This is the base plate of a small classroom robot; everything bolts to it. Datum: the middle of the wheel axle, x to the left, y to the tail, in mm.

M3 fasteners pass through at:
- gearbox (±26.5, 6)
- line tracker (±29.5, −26)
- caster (±20, 132)
- battery box (±11, 93), (±11, 113)
- controller (19, 70.5), (−33, 65.4), (−33, 37.4)
- small boards (−41, −40), (−41, −7), (37, 131), (46, 131), (−40, 132)

A servo body of 22.6 x 12.2 comes up through it, centred on (−5.3, −43), with 2.2 mm screws 27.8 apart along x. Its lead, with a three-way plug, climbs near (22.5, −38). Other wires climb near (±40, 97), one bundle with a plug of 17.8 x 2.5.

The tyres turn outside x = ±55, for y from −33 to 33. A hand leans on (0, 60) with 30 N; axle and caster carry it. Dry rooms, 10,000 a year.

Every neighbour needs only a hole or a flat face, so the deck is a plain sheet: 3 mm acrylic, cut by laser.

It is 98 mm wide, which leaves 6 mm to each tyre. The hand's 30 N on the 132 mm span gives 982 N mm. Divided by 98 x 3² / 6 = 147 mm³, that is about 7 MPa, low for acrylic.

At the tail the plate spreads to about 136 mm. With straight sides the hole at x = 46 would keep only 1.4 mm of edge.

M3 holes are 3.2 mm and the servo's screw holes 2.4 mm. The servo's window is 23 x 12.6 mm, 0.4 mm over its body. Two slots of 19 x 9 mm let the seven-way plug through, and a 15 mm round hole passes the servo's plug. The outline's corners are rounded, and the nose and tail are arcs.

The model, in FreeCAD:

```python
"""Deck. X and Y start from the middle of the wheel axle; z = 0 is the plate's underside, 11 mm above the axle."""

import math
import FreeCAD as App
import Part
from FreeCAD import Vector

M3_HOLE = 3.2
DECK_T = 3
DECK_HALF = 49
NOSE_Y, SHOULDER_Y, SHOULDER_R = -56, -47, 10
WING_ROOT_Y, WING_X, WING_Y, TAIL_Y = 113, 68, 119, 152
TAIL_BEND = (49, 144)
CABLE_HOLE, CABLE_HOLE_D = (22.5, -38), 15
SLOT_X, SLOT_Y, SLOT_L, SLOT_W = 40, 97, 19, 9  # a seven-way plug goes through
EAR_X = 26.5
EAR_Y = 6
PAN_Y = -43
SERVO_L = 22.6
SERVO_W = 12.2
SERVO_MID = -5.3
SERVO_PITCH = 27.8
SERVO_SCREWS, SERVO_HOLE = [(SERVO_MID + s * SERVO_PITCH / 2, PAN_Y) for s in (-1, 1)], 2.4
UNO_CORNER = (33, 73)
UNO_HOLES = [(14, 2.5), (66, 7.6), (66, 35.6), (15.2, 50.8)]
TRACKER_Y = -26
PILLAR_X = 29.5
METER_AT = (-41, -40)
METER_PITCH = 33
RECEIVER_AT = (37, 131)
RECEIVER_PITCH = 9
BUZZER_AT = (-40, 132)
BATTERY_Y = 103
BOX_SCREWS = [(x, y) for x in (-11, 11) for y in (-10, 10)]
CASTER_Y = 132
CASTER_X = 20
NYLON_PILLARS = [
    *[(UNO_CORNER[0] - x, UNO_CORNER[1] - y) for x, y in UNO_HOLES[:3]],  # the fourth hole, over the gearbox, stays empty
    *[(METER_AT[0], METER_AT[1] + y) for y in (0, METER_PITCH)],
    *[(RECEIVER_AT[0] + x, RECEIVER_AT[1]) for x in (0, RECEIVER_PITCH)],
    BUZZER_AT,
]
EAR_BOLTS = [(s * EAR_X, EAR_Y) for s in (1, -1)]
TRACKER_BOLTS = [(s * PILLAR_X, TRACKER_Y) for s in (1, -1)]
CASTER_BOLTS = [(s * CASTER_X, CASTER_Y) for s in (1, -1)]
BOX_BOLTS = [(x, BATTERY_Y + y) for x, y in BOX_SCREWS]

# The wing arcs leave the tail arc tangentially; angles are measured downwards from the X axis
bend_x, bend_y = TAIL_BEND
tail_angle = 2 * math.atan2(TAIL_Y - bend_y, bend_x)
chord_angle = math.atan2(bend_y - WING_Y, WING_X - bend_x)
chord = math.hypot(WING_X - bend_x, bend_y - WING_Y)
mid_angle = (tail_angle + chord_angle) / 2
mid_reach = chord / 2 / math.cos((chord_angle - tail_angle) / 2)
mid_x = bend_x + mid_reach * math.cos(mid_angle)
mid_y = bend_y - mid_reach * math.sin(mid_angle)

edges = [
    Part.Arc(Vector(-DECK_HALF, SHOULDER_Y, 0), Vector(0, NOSE_Y, 0), Vector(DECK_HALF, SHOULDER_Y, 0)).toShape(),
    Part.Arc(Vector(-bend_x, bend_y, 0), Vector(0, TAIL_Y, 0), Vector(bend_x, bend_y, 0)).toShape(),
]
for s in (1, -1):
    shoulder = Vector(s * DECK_HALF, SHOULDER_Y, 0)
    wing_root = Vector(s * DECK_HALF, WING_ROOT_Y, 0)
    wing_tip = Vector(s * WING_X, WING_Y, 0)
    edges += [
        Part.LineSegment(shoulder, wing_root).toShape(),
        Part.LineSegment(wing_root, wing_tip).toShape(),
        Part.Arc(wing_tip, Vector(s * mid_x, mid_y, 0), Vector(s * bend_x, bend_y, 0)).toShape(),
    ]
plan = Part.Face(Part.Wire(Part.sortEdges(edges)[0]))
deck = plan.extrude(Vector(0, 0, DECK_T))

for y, radius in ((SHOULDER_Y, SHOULDER_R), (WING_ROOT_Y, 3), (WING_Y, 2)):
    corners = [
        e for e in deck.Edges
        if abs(e.CenterOfMass.z - DECK_T / 2) < 0.01 and abs(e.CenterOfMass.y - y) < 0.01
    ]
    deck = deck.makeFillet(radius, corners)

# Openings, cut from 1 mm below the plate to 1 mm above it
CUT_H = DECK_T + 2
servo_l, servo_w = SERVO_L + 0.4, SERVO_W + 0.4
openings = [
    Part.makeBox(servo_l, servo_w, CUT_H, Vector(SERVO_MID - servo_l / 2, PAN_Y - servo_w / 2, -1)),
    Part.makeCylinder(CABLE_HOLE_D / 2, CUT_H, Vector(*CABLE_HOLE, -1)),
]
r = SLOT_W / 2
h = SLOT_L / 2 - r
for x in (SLOT_X, -SLOT_X):
    a = Vector(x + r, SLOT_Y - h, -1)
    b = Vector(x + r, SLOT_Y + h, -1)
    c = Vector(x - r, SLOT_Y + h, -1)
    d = Vector(x - r, SLOT_Y - h, -1)
    slot = Part.Wire([
        Part.LineSegment(a, b).toShape(),
        Part.Arc(b, Vector(x, SLOT_Y + SLOT_L / 2, -1), c).toShape(),
        Part.LineSegment(c, d).toShape(),
        Part.Arc(d, Vector(x, SLOT_Y - SLOT_L / 2, -1), a).toShape(),
    ])
    openings.append(Part.Face(slot).extrude(Vector(0, 0, CUT_H)))
for x, y in NYLON_PILLARS + EAR_BOLTS + TRACKER_BOLTS + CASTER_BOLTS + BOX_BOLTS:
    openings.append(Part.makeCylinder(M3_HOLE / 2, CUT_H, Vector(x, y, -1)))
for x, y in SERVO_SCREWS:
    openings.append(Part.makeCylinder(SERVO_HOLE / 2, CUT_H, Vector(x, y, -1)))

result = deck.cut(openings)
Part.show(result)
```
